- Job: joins a robot wrist to a quick-change coupling, and spreads air from side ports to the coupling's centre.
- Datum: wrist face, on the tool axis. Angles run from the G1/4 port.
- Wrist (ISO 9409-1-50-4-M6): 31.5 mm pilot recess; four M6 bolts at 45, 135, 225 and 315 degrees on a 50 mm circle; 6 mm dowel at 180 degrees on the same circle.
- Coupling below, 64 mm across: a 33.9 mm pilot, 6 mm long, with an O-ring; three M3 screws at radius 28 (67.5, 180, 292.5 degrees); a 3 mm dowel at radius 26, 157.5 degrees.
- Wrist bolts go in from below, with 11 mm washers, tightened to 5 N m.
- Side ports: G1/4 at 0 degrees, G1/8 at 90 and 270. Fittings seal on flat faces.
- Load: 15 N sideways, 180 mm below the datum.
- Height: 45 mm at most. Light; rinsed daily near food.
- 300 a year.

The load is only 15 N × 0.18 m = 2.7 N m, so a plastic body will do and keeps the wrist light. I turn it from PET bar, 65 mm across and 38 high under a 4 mm pilot boss, and mill the holes and ports.

A 34 mm chamber, open below, joins the three ports and takes the coupling's pilot. It stops 3 mm under the wrist face. PET would creep under the M6 bolts, so each hole is 9 mm, for a metal sleeve 15 mm long that carries the clamping. The 11.5 mm bores below it clear the washers and leave 2.2 mm to the chamber.

The ports lie 24.5 mm down, between the bolts. Their threads are brass inserts, since fittings get changed, and each has a flat milled seat: 19 mm for the G1/4, 16 mm for the G1/8. The M3 screws get inserts too. The upper 12 mm has sixteen facets.

CAD program (OpenSCAD, mm):

```openscad
// Adapter.

$fn = 192;
eps = 0.01;

LEAD_IN = 0.8;  // where a seal goes in
PIN_D = 3;
LOCATOR_IN = 4.5;
RUN = 0.1;  // on the diameter of pilots
ADAPTER_D = 65;
ADAPTER_H = 38;
FACETS = 16;
FACET_AF = 63.6;
FACET_H = 12;
PILOT_D = 31.5 - RUN;  // ISO 9409-1-50-4-M6
PILOT_H = 4;
BOLT_R = 25;
BOLT_BORE = 11.5;
BOLT_SEAT = 15;
BOLT_ANGLES = [45, 135, 225, 315];
SLEEVE_D = 9;  // metal sleeves take the bolts' 5 N m off the plastic
DOWEL_D = 6;
DOWEL_IN = 9;
DOWEL_ANGLE = 180;
FEED_D = 34;  // chamber that joins the ports
FEED_ROOF = 3;
PORT_DROP = 24.5;
ELBOW_SEAT_R = 31.2;
ELBOW_SEAT_D = 19;
PLUG_SEAT_R = 31.5;
PLUG_SEAT_D = 16;
PLUG_ANGLES = [90, 270];
G14_INSERT_D = 15.5;
G18_INSERT_D = 12.5;
PORT_INSERT_L = 8;
PORT_BORE = 8;
FLANGE_SCREW_R = 28;
FLANGE_SCREW_ANGLES = [67.5, 180, 292.5];  // clear of ports and bolts; the coupling fits one way only
INSERT_D = 4;
INSERT_HOLE = 7.5;
FLANGE_DOWEL_R = 26;
FLANGE_DOWEL_ANGLE = 157.5;  // from the G1/4 port
PORTS = [
    [0, ELBOW_SEAT_R, ELBOW_SEAT_D, G14_INSERT_D],
    for (a = PLUG_ANGLES) [a, PLUG_SEAT_R, PLUG_SEAT_D, G18_INSERT_D]
];

module polar(r, angle, z = 0) {
    rotate([0, 0, angle]) translate([r, 0, z]) children();
}

// A place on a radius, with its z outward.
module radial(r, angle, z) {
    polar(r, angle, z) rotate([0, 90, 0]) children();
}

// The half section through [radius, z] points, revolved about z.
module turned(points) {
    rotate_extrude() polygon(points);
}

module body() {
    r = ADAPTER_D / 2;
    pilot = PILOT_D / 2;
    translate([0, 0, -FACET_H - eps])
        rotate([0, 0, 180 / FACETS])
            cylinder(r = FACET_AF / 2 / cos(180 / FACETS), h = FACET_H + eps, $fn = FACETS);
    turned([[0, -FACET_H], [r, -FACET_H], [r, LEAD_IN - ADAPTER_H], [r - LEAD_IN, -ADAPTER_H], [0, -ADAPTER_H]]);
    turned([[0, -eps], [pilot, -eps], [pilot, PILOT_H - LEAD_IN], [pilot - LEAD_IN, PILOT_H], [0, PILOT_H]]);
}

module feed_chamber() {
    feed = FEED_D / 2;
    turned([
        [0, -FEED_ROOF], [feed, -FEED_ROOF], [feed, LEAD_IN - ADAPTER_H],
        [feed + LEAD_IN, -ADAPTER_H], [feed + LEAD_IN, -ADAPTER_H - eps], [0, -ADAPTER_H - eps]
    ]);
}

module bolt_hole() {
    translate([0, 0, -eps]) {
        cylinder(d = SLEEVE_D, h = ADAPTER_H + 2 * eps);
        cylinder(d = BOLT_BORE, h = ADAPTER_H - BOLT_SEAT + eps);
    }
}

module port(seat_r, seat_d, insert_d) {
    insert_in = PORT_INSERT_L + 1;
    bore_in = seat_r - FEED_D / 2 + 3;
    cylinder(d = seat_d, h = 3);
    translate([0, 0, -insert_in]) cylinder(d = insert_d, h = insert_in + 1);
    translate([0, 0, -bore_in]) cylinder(d = PORT_BORE, h = bore_in + 2);
}

difference() {
    body();
    feed_chamber();
    for (a = BOLT_ANGLES)
        polar(BOLT_R, a, -ADAPTER_H) bolt_hole();
    for (a = FLANGE_SCREW_ANGLES)
        polar(FLANGE_SCREW_R, a, -ADAPTER_H - eps) cylinder(d = INSERT_D, h = INSERT_HOLE + eps);
    polar(BOLT_R, DOWEL_ANGLE, -DOWEL_IN) cylinder(d = DOWEL_D, h = DOWEL_IN + eps);
    polar(FLANGE_DOWEL_R, FLANGE_DOWEL_ANGLE, -ADAPTER_H - eps) cylinder(d = PIN_D, h = LOCATOR_IN + eps);
    for (p = PORTS)
        radial(p[1], p[0], -PORT_DROP) port(p[1], p[2], p[3]);
}
```
